- Sits on each end of a generator's stator core and keeps enamelled wire off the steel edges and out of the rotor's way.
- Core end, from the shaft axis: 92 mm bore; 24 teeth, 5 mm wide; slots from 47 to 64.2 mm radius with 3.5 mm mouths. Slot paper passes through the part.
- Coils are wound tightly round the teeth. Their end turns start at 48 mm radius and rise 5 mm from the face they lie on.
- The rotor turns at 45.2 mm radius.
- Earthed housing: wall at 66.2 mm radius, with four screw columns of 5.5 mm radius centred at 68 mm, in line with teeth and blended into the wall with a 1.5 mm radius. The part must not touch it.
- Hot winding, varnish dip and bake; must not feed a flame.
- 20,000 a year, one tool for both ends.

Both ends of the core have the same outline, so one moulding serves both. PBT-GF30 in its V0 grade insulates, keeps its shape in the warm winding and resists flame.

A 1.5 mm plate repeats the core's teeth and slots, so the wire bends over plastic instead of a stamped edge. Its rim stops at 65.5 mm radius, 0.7 mm short of the housing, and leaves 1.3 mm behind each slot. Round notches of 6.2 mm radius clear the screw columns. The thinnest web, between notch and slot, is 0.8 mm.

Each tooth has a finger at its inner end, 4.5 mm wide, 1.4 mm thick and 3 mm high, which stops the end turns sliding into the bore. The fingers stand at 46.1 mm radius or more, clear of the rotor. They taper by 1° and all point one way, so the tool parts at the flat face.

CAD program (FreeCAD, mm):

```python
"""End cap. It keeps the wire off the core's edges, and a finger on each tooth keeps the coil out of the bore."""

import FreeCAD as App
import Part
from FreeCAD import Vector
from math import cos, hypot, radians, sin, tan

DRAFT = 1
INNER_R = 66.2
COLUMN_R = 5.5
HUB_BLEND = 1.5
SCREWS = 4
SCREW_R = 68
STATOR_BORE = 92
SLOTS, TOOTH_W, SLOT_TOP, SLOT_CENTRE, MOUTH = 24, 5, 47, 59, 3.5
CUT_CORNER = 0.5
CAP_T, CAP_PLAY, FINGER_R, FINGER_T, FINGER_W, FINGER_H = 1.5, 0.7, 46.8, 1.4, 4.5, 3  # end cap, clear of the housing
CAP_R = INNER_R - CAP_PLAY
SLOT_PITCH = 360 / SLOTS
SLOT_ROUND = SLOT_CENTRE * sin(radians(SLOT_PITCH / 2)) - TOOTH_W / 2
Z = Vector(0, 0, 1)


def polar(r, angle):
    return Vector(r * cos(radians(angle)), r * sin(radians(angle)), 0)


def ring(shape, count, start=0):
    """Copies of a shape, evenly spaced about the Z axis."""
    return [shape.rotated(Vector(), Z, start + i * 360 / count) for i in range(count)]


def corners(shape, r):
    """The upright edges that lie at a radius."""
    return [e for e in shape.Edges
            if e.BoundBox.ZLength > CAP_T - 0.01
            and abs(hypot(e.CenterOfMass.x, e.CenterOfMass.y) - r) < 0.01]


def slot_flank(top):
    """The ends of a slot's straight side, which lies along a parallel-sided tooth."""
    lean, off = radians(SLOT_PITCH / 2), TOOTH_W / 2
    near = Vector(top, top * tan(lean) - off / cos(lean), 0)
    far = Vector(SLOT_CENTRE, 0, 0) + polar(SLOT_ROUND, 90 + SLOT_PITCH / 2)
    return near, far


def slot_section(top):
    near, far = slot_flank(top)
    near_low, far_low = Vector(near.x, -near.y, 0), Vector(far.x, -far.y, 0)
    sides = Part.makePolygon([far, near, near_low, far_low])
    end = Part.Arc(far_low, Vector(SLOT_CENTRE + SLOT_ROUND, 0, 0), far).toShape()
    return Part.Face(Part.Wire(sides.Edges + [end]))


def finger_section(z, inset=0):
    """A rounded rectangle, drawn in by the inset."""
    r = CUT_CORNER - inset
    x, y = FINGER_T / 2 - CUT_CORNER, FINGER_W / 2 - CUT_CORNER
    centres = [(x, y), (-x, y), (-x, -y), (x, -y)]
    arcs = [Part.makeCircle(r, Vector(FINGER_R + cx, cy, z), Z, 90 * i, 90 * (i + 1))
            for i, (cx, cy) in enumerate(centres)]
    edges = []
    for i, arc in enumerate(arcs):
        following = arcs[(i + 1) % 4]
        start = arc.valueAt(arc.LastParameter)
        end = following.valueAt(following.FirstParameter)
        edges += [arc, Part.makeLine(start, end)]
    return Part.Wire(edges)


# The plate, with its bore's seam turned into a slot mouth
bore = Part.makeCylinder(STATOR_BORE / 2, CAP_T).rotated(Vector(), Z, SLOT_PITCH / 2)
notch = Part.makeCylinder(COLUMN_R + CAP_PLAY, CAP_T, Vector(SCREW_R, 0, 0))
plate = Part.makeCylinder(CAP_R, CAP_T).cut([bore] + ring(notch, SCREWS))
plate = plate.makeFillet(HUB_BLEND - CAP_PLAY, corners(plate, CAP_R))

slot = slot_section(SLOT_TOP).extrude(Vector(0, 0, CAP_T))
mouth = Part.makeBox(MOUTH, MOUTH, CAP_T, Vector(SLOT_TOP - MOUTH / 2, -MOUTH / 2, 0))
slot = slot.fuse(mouth).removeSplitter()
plate = plate.cut(ring(slot, SLOTS, SLOT_PITCH / 2))

# The fingers
finger = Part.makeLoft([finger_section(CAP_T),
                        finger_section(CAP_T + FINGER_H, FINGER_H * tan(radians(DRAFT)))], True, True)
cap = plate.multiFuse(ring(finger, SLOTS)).removeSplitter()

result = cap
Part.show(result)
```
